This plate is the floor and lower propeller guard of a 250 g camera drone that bumps walls at 1.5 m/s; 3,000 are needed a year. From its centre, x rearward, ten 3.5 mm posts with M2 threads stand on it at (±56.2, ±52.0), (±54.4, ±15.3) and (0, ±60.5) mm. Four 50.8 mm propellers turn 5 mm above it at (±32.4, ±34.7), blow down through it and must come out downward. A video transmitter that needs cooling air sits at the centre on four M1.6 screws, 18.0 mm out on the x and y axes; a smaller type has them at 14.1 mm. A receiver tray is screwed on from above with M2 at (53.2, ±3.3), a spare camera lead is tied down at x −41 and −25.5, and 2 mm high feet of 5 mm diameter go under (±50.5, ±10.5). The whole craft, but for its video antenna, must stay within 145 mm square.

The plate is flat and full of openings, so I rout it from 2 mm phenolic laminate: no tool to pay for, and no short circuits under the leads. Four openings of 27.2 mm radius leave 1.8 mm round the blade tips and let a propeller through. The rings round them are 2.2 mm wide. Windows lighten the webs between front and rear rings, while the spine keeps its full width.

Each post gets a lug of 2.8 mm radius. That leaves 1.7 mm round the outside of its 2.2 mm hole, but at the guard rings only 1.1 mm toward the opening, which is the first place to look after a crash test. A 13 mm square vent lies under the transmitter, with both hole patterns round it. Pairs of slots take the lead's ties. The tray's two press nuts sit in 0.6 mm deep seats in the underside, so their flanges end flush above the ground.

The model, in FreeCAD:

```python
"""Lower plate."""

import math
import FreeCAD as App
import Part
from FreeCAD import Vector


def polar(radius, degrees, centre=Vector(0, 0, 0)):
    return centre + Vector(radius * math.cos(math.radians(degrees)), radius * math.sin(math.radians(degrees)), 0)


def fourfold(x, y):
    """Front left, front right, rear right, rear left."""
    return [Vector(-x, -y, 0), Vector(-x, y, 0), Vector(x, y, 0), Vector(x, -y, 0)]


def twofold(x, y):
    return [Vector(x, -y, 0), Vector(x, y, 0)]


M2_CLEAR = 2.2
M16_CLEAR = 1.8
NUT_HOLE = 3.1
NUT_FLANGE = (4.6, 0.6)
NUT_SEAT = 4.8
DIAGONAL, DIAGONAL_ANGLE = 95, 47
PLATE = 2
MOTOR = polar(DIAGONAL / 2, DIAGONAL_ANGLE)
MOTORS = fourfold(MOTOR.x, MOTOR.y)
POST_CIRCLE, CORNER_ANGLE, END_ANGLE, SIDE_POST_Y = 29.4, 36, -41.5, 60.5
CORNER_POST, END_POST = polar(POST_CIRCLE, CORNER_ANGLE, MOTOR), polar(POST_CIRCLE, END_ANGLE, MOTOR)
POSTS = fourfold(CORNER_POST.x, CORNER_POST.y) + fourfold(END_POST.x, END_POST.y) + twofold(0, SIDE_POST_Y)
LUG_R = 2.8
BLEND = 4
TIE_SLOT = (4.2, 1.8)
STACK = 25.5  # the 25.5 mm square of control boards and video units
STACK_TURN = 45
STACK_HOLES = [polar(STACK / math.sqrt(2), STACK_TURN + 45 + 90 * k) for k in range(4)]
LOWER_RING, LOWER_WAIST, LOWER_END = (27.2, 29.4), 62.5, 56.5  # its spine is solid between the rings
LOWER_GAPS = [(45, 58.2, 2), (24, 41.5, 1.2)]
VENT, SMALL_STACK = 13, 20  # vent and 20 mm square under the video unit
TRAY_SCREWS = twofold(53.2, 3.3)
CAMERA_LEAD_D = 1.8
SPARE_X = (-41, -25.5)
SPARE_SLOTS = [Vector(x + s * (CAMERA_LEAD_D + TIE_SLOT[1]) / 2, 0, 0) for x in SPARE_X for s in (-1, 1)]


def toward(centre, point, radius):
    """The point of a circle that lies in the direction of another point."""
    way = point - centre
    return centre + way * (radius / way.Length)


def flip(p, sx, sy):
    return Vector(p.x * sx, p.y * sy, 0)


def arcs(centres, stops, sx, sy):
    """A chain of arcs through the stops, mirrored by the signs sx and sy."""
    chain = []
    for centre, a, b in zip(centres, stops, stops[1:]):
        middle = toward(centre, (a + b) * 0.5, (a - centre).Length)
        chain.append(Part.Arc(flip(a, sx, sy), flip(middle, sx, sy), flip(b, sx, sy)).toShape())
    return chain


def line(a, b):
    return Part.LineSegment(a, b).toShape()


def prism(edges):
    return Part.Face(Part.Wire(Part.sortEdges(edges)[0])).extrude(Vector(0, 0, PLATE))


def plate_outline(ring, waist, nose, tail):
    """Four rings tied by hollow sides, with blended lugs at the posts. nose and tail: the distances of the straight ends from the centre."""
    drop = MOTOR.y + ring - waist
    reach = (MOTOR.x ** 2 + drop ** 2) / (2 * drop)  # from a rotor to the centre of the side's arc
    side = Vector(0, MOTOR.y - drop + reach, 0)
    hollow = reach - ring
    side_post = Vector(0, SIDE_POST_Y, 0)
    span = LUG_R + BLEND

    # centres of the blends between the lugs and the rings
    swing = math.degrees(math.acos((ring ** 2 + (ring + BLEND) ** 2 - span ** 2) / (2 * ring * (ring + BLEND))))
    end_blend = polar(ring + BLEND, END_ANGLE + swing, MOTOR)
    corner_low = polar(ring + BLEND, CORNER_ANGLE - swing, MOTOR)
    corner_high = polar(ring + BLEND, CORNER_ANGLE + swing, MOTOR)

    # centre of the blend between the side lug and the hollow side
    gap = side.y - SIDE_POST_Y
    rise = (gap ** 2 + span ** 2 - (hollow - BLEND) ** 2) / (2 * gap)
    side_blend = Vector(math.sqrt(span ** 2 - rise ** 2), SIDE_POST_Y + rise, 0)

    edges = []
    lug_end = toward(side_post, side_blend, LUG_R)
    for sx, end in ((-1, nose), (1, tail)):
        x = end + BLEND
        line_blend = Vector(x, END_POST.y - math.sqrt(span ** 2 - (x - END_POST.x) ** 2), 0)
        centres = [line_blend, END_POST, end_blend, MOTOR, corner_low, CORNER_POST, corner_high, MOTOR, side, side_blend]
        stops = [
            Vector(end, line_blend.y, 0),
            toward(END_POST, line_blend, LUG_R),
            toward(END_POST, end_blend, LUG_R),
            toward(MOTOR, end_blend, ring),
            toward(MOTOR, corner_low, ring),
            toward(CORNER_POST, corner_low, LUG_R),
            toward(CORNER_POST, corner_high, LUG_R),
            toward(MOTOR, corner_high, ring),
            toward(MOTOR, side, ring),
            toward(side, side_blend, hollow),
            lug_end,
        ]
        for sy in (-1, 1):
            edges += arcs(centres, stops, sx, sy)
        edges.append(line(flip(stops[0], sx, -1), flip(stops[0], sx, 1)))
    for sy in (-1, 1):
        top = Vector(0, sy * (SIDE_POST_Y + LUG_R), 0)
        edges.append(Part.Arc(flip(lug_end, -1, sy), top, flip(lug_end, 1, sy)).toShape())
    return prism(edges)


def ring_gaps(ring, gaps):
    """The windows between the front and the rear rings."""
    windows = []
    for y0, y1, radius in gaps:
        low, high = [
            Vector(MOTOR.x - math.sqrt((ring + radius) ** 2 - (y - MOTOR.y) ** 2), y, 0)
            for y in (y0 + radius, y1 - radius)
        ]
        stops = [Vector(low.x, y0, 0), toward(MOTOR, low, ring), toward(MOTOR, high, ring), Vector(high.x, y1, 0)]
        for sy in (-1, 1):
            edges = arcs([low, MOTOR, high], stops, -1, sy) + arcs([low, MOTOR, high], stops, 1, sy)
            for p in (stops[0], stops[-1]):
                edges.append(line(flip(p, -1, sy), flip(p, 1, sy)))
            windows.append(prism(edges))
    return windows


def tie_slot(place):
    """A slot along y."""
    length, width = TIE_SLOT
    r, h = width / 2, (length - width) / 2
    a, b = place + Vector(r, -h, 0), place + Vector(r, h, 0)
    c, d = place + Vector(-r, h, 0), place + Vector(-r, -h, 0)
    return prism([
        line(a, b),
        Part.Arc(b, place + Vector(0, length / 2, 0), c).toShape(),
        line(c, d),
        Part.Arc(d, place + Vector(0, -length / 2, 0), a).toShape(),
    ])


VIDEO_HOLES = STACK_HOLES + [polar(SMALL_STACK / math.sqrt(2), STACK_TURN + 45 + 90 * k) for k in range(4)]


def nut_seats(places):
    """The flanges of press nuts, sunk into the underside of the plate."""
    return [Part.makeCylinder(NUT_SEAT / 2, NUT_FLANGE[1], p) for p in places]


plate = plate_outline(LOWER_RING[1], LOWER_WAIST, END_POST.x, LOWER_END)

cuts = [Part.makeCylinder(LOWER_RING[0], PLATE, p) for p in MOTORS]
cuts += ring_gaps(LOWER_RING[1], LOWER_GAPS)

vent = Part.makeBox(VENT, VENT, PLATE, Vector(-VENT / 2, -VENT / 2, 0))
vent = vent.makeFillet(2, [e for e in vent.Edges if e.BoundBox.ZLength > PLATE / 2])
cuts.append(vent.rotated(Vector(0, 0, 0), Vector(0, 0, 1), STACK_TURN))

cuts += [tie_slot(p) for p in SPARE_SLOTS]
for places, d in ((POSTS, M2_CLEAR), (TRAY_SCREWS, NUT_HOLE), (VIDEO_HOLES, M16_CLEAR)):
    cuts += [Part.makeCylinder(d / 2, PLATE, p) for p in places]

plate = plate.cut(cuts)
plate = plate.cut(nut_seats(TRAY_SCREWS))

result = plate.removeSplitter()
Part.show(result)
```
